A small round head under the microscope's stage has a mirror on one face. This part closes that face and keeps the mirror in. Heights are from the seam where it meets the black lamp cup.

The cup's rim at the seam is 29.6 mm across. Inside it, a spigot 26.9 mm across rises 3.3 mm and carries the glass mirror, 26.4 mm across and 2 mm thick. The two shells are joined for good at the seam. On one side a contact plate stands 15.5 mm from the axis, and it must stay clear. The whole may rise no more than 7.5 mm above the seam.

Children turn the head by its edge, so leave nothing sharp, and cover as little of the mirror as you can. 50,000 a year.

The mirror has to be trapped without pressing hard on glass. The bezel is a ring moulded in black ABS, 30 mm across and 6.8 mm high, which leaves 0.5 mm to the contact plate.

Its bore is 27 mm at the seam, so it slips over the cup's spigot and is centred by it while the cement sets. The wall there is 1.5 mm. The bore ends 5.6 mm up, 0.3 mm above the mirror's face, because the glass can be 0.2 mm thicker or thinner than its 2 mm. If the bore ended level with the face, a thick mirror would be pressed and hold the seam open, and a thin one would rattle. Three dabs of soft neutral-cure silicone on the spigot's rim bed the mirror and take up the 0.1 to 0.5 mm that is left; the acetic kind eats the silvering on its back.

Above that, a lip 1.2 mm thick reaches about 0.8 mm over the mirror's edge. That is enough to hold it, because the mirror can shift only about 0.25 mm sideways. The opening flares outward at 20 degrees, so the lip shades little of the light that comes in at a slant.

The outer edge is rounded to 1.2 mm for fingers. The outside has 1 degree of draft. Bore and opening widen in opposite directions, so the mould's halves meet under the lip and no slide is needed.

The model, in CadQuery, without the silicone:

```python
"""Bezel. z = 0 is the axis that the head turns on, 3 mm below the seam."""

from math import radians, tan
import cadquery as cq

DRAFT = 0.6
HEAD_D = 30
HEAD_Z = (-7.5, 9.8)
SEAM_Z = 3
MIRROR_D, MIRROR_T, MIRROR_Z = 26.4, 2, 6.3
MIRROR_BED = 0.3  # room for thick glass and for the silicone under it


def slope(length, angle=DRAFT):
    return length * tan(radians(angle))


top = HEAD_Z[1]
ledge = MIRROR_Z + MIRROR_T + MIRROR_BED
outer_r = HEAD_D / 2
pocket_r = (MIRROR_D + 0.6) / 2
window_r = (MIRROR_D - 0.8) / 2

result = (
    cq.Workplane("XZ")
    .polyline([
        (pocket_r, SEAM_Z),
        (outer_r, SEAM_Z),
        (outer_r - slope(top - SEAM_Z, 1), top),
        (window_r, top),
        (window_r - slope(top - ledge, 20), ledge),
        (pocket_r - slope(ledge - SEAM_Z), ledge),
    ])
    .close()
    .revolve(360, (0, 0), (0, 1))
    .faces(">Z")
    .edges(cq.selectors.RadiusNthSelector(-1))
    .fillet(1.2)
)
```
